- Keeps two hinged blades on a small propeller hub, and comes off when a blade is changed.
- Datum: rotor axis, at the flat end of the hub's 2.9 mm centre pillar; z away from the motor.
- Two posts at x ±5.6 mm, 2.95 mm in diameter, end at z 0.4. Each has a pilot hole for a 1.4 mm tapping screw, 4 mm long, with a 2 mm head.
- Blade eyes, 6 mm across, turn on the posts with their tops at z −0.15.
- Turns at up to 13,500 rpm. Each blade lifts toward the cap with 0.32 N and pulls its post outward with 21 N. Blades also strike furniture.
- 800,000 a year, four per aircraft.

The cap has to hold the blades down and steady the tips of the posts. A straight bar with round ends does both: 16.6 mm long, 5.4 mm wide and 1.2 mm thick.

Two blind seats, 3.1 mm across and 0.4 mm deep, fit over the post tips, so the posts can't spread apart under the blades' pull. About 1.1 mm of material remains beside each seat and 0.8 mm under each screw head. The seats rest on the post tips and the middle on the pillar, so tightening the screws doesn't pinch the eyes.

Nylon 6 takes knocks without cracking. The bar is injection moulded with its seats along the pull, and 1.6 mm holes clear the screws. It is the same both ways round, so either end fits either post.

The part in CadQuery (millimetres):

```python
"""Hub cap."""

import math
import cadquery as cq

DRAFT = 1
CLEAR_D = 1.6
PIVOT_R = 5.6
POST_D = 3
HUB_W = 5.4
CAP_T = 1.2
POST_SPIGOT = 0.4


def lean(height, degrees=DRAFT):
    return abs(height) * math.tan(math.radians(degrees))


def pin(d, tip, root, degrees=DRAFT):
    """A boss or core pin along z: d across at its tip, wider by the draft at its root."""
    return cq.Solid.makeCone(
        d / 2,
        d / 2 + lean(root - tip, degrees),
        abs(root - tip),
        cq.Vector(0, 0, tip),
        cq.Vector(0, 0, root - tip),
    )


def both(x, y):
    return [(x, y), (-x, y)]


cap = (
    cq.Workplane("XY")
    .slot2D(2 * PIVOT_R + HUB_W, HUB_W)
    .extrude(CAP_T)
    .faces(">Z")
    .workplane(origin=(0, 0, CAP_T))
    .pushPoints(both(PIVOT_R, 0))
    .hole(CLEAR_D)
)
for x, y in both(PIVOT_R, 0):
    cap = cap.cut(cq.Workplane(obj=pin(POST_D + 0.1, POST_SPIGOT, -1)).translate((x, y, 0)))

result = cap
```
